- The stationary contact of a 230 V thermostat that switches a 1200 W heater, 5.2 A. The cold inrush is estimated at 13 A.
- Datum: the rear face of the brass arm that carries it. The arm is 0.8 mm thick and has a 1.6 mm hole.
- When closed, the moving contact's face lies 1.8 mm behind the datum. It is flat and 2.2 mm across. When open, it stands 0.6 mm further back.
- The force on closing is small, about 0.15 N by estimate, so the surface must conduct under light pressure.
- The hole's centre is 2.1 mm from the edge of a window in the arm and 2.7 mm from the arm's end.
- The contact must stay tight in the arm through years of switching in cabinet air of 0 to 60 °C.
- 20,000 a year.

With only about 0.15 N to press the contacts together, an insulating oxide film would soon stop the current. Fine silver keeps conducting at light pressure. It is also ductile, so the contact can be cold-headed from wire as a rivet and its tail upset in the arm without cracking.

The head is 1.8 mm high, which brings its face exactly to the closed position. It is 3 mm in diameter and stays 0.6 mm inside the window's edge. A 0.4 mm chamfer leaves a flat face of 2.2 mm, matching the moving contact, and takes away the sharp rim.

The 1.6 mm shank fills the hole. Its section is 2.0 mm², so it carries 5.2 / 2.0 = 2.6 A/mm². In front of the arm the tail is upset to 2.4 mm diameter and 0.4 mm height. That gives a 0.4 mm shoulder all round, which clamps the arm against the head.

The model, in OpenSCAD:

```openscad
// Fixed contact.

$fn = 96;

F_FRAME = 87;
ARM_T = 0.8;
SPACER_T = 3;
ANCHOR_T = 0.6;
CONTACT_D = 3;
CONTACT_EDGE = 0.4;
SHANK_HOLE = 1.6;
TAIL_D = 2.4;
TAIL_H = 0.4;
F_FIXED_ARM = F_FRAME - SPACER_T - ARM_T;
F_ANCHOR = F_FIXED_ARM - SPACER_T - ANCHOR_T;
CONTACT_H = (F_FIXED_ARM - F_ANCHOR) / 2;

grip = ARM_T;

module contact() {
    rotate_extrude()
        polygon([
            [0, -grip - TAIL_H],
            [TAIL_D / 2, -grip - TAIL_H],
            [TAIL_D / 2, -grip],
            [SHANK_HOLE / 2, -grip],
            [SHANK_HOLE / 2, 0],
            [CONTACT_D / 2, 0],
            [CONTACT_D / 2, CONTACT_H - CONTACT_EDGE],
            [CONTACT_D / 2 - CONTACT_EDGE, CONTACT_H],
            [0, CONTACT_H]
        ]);
}

contact();
```
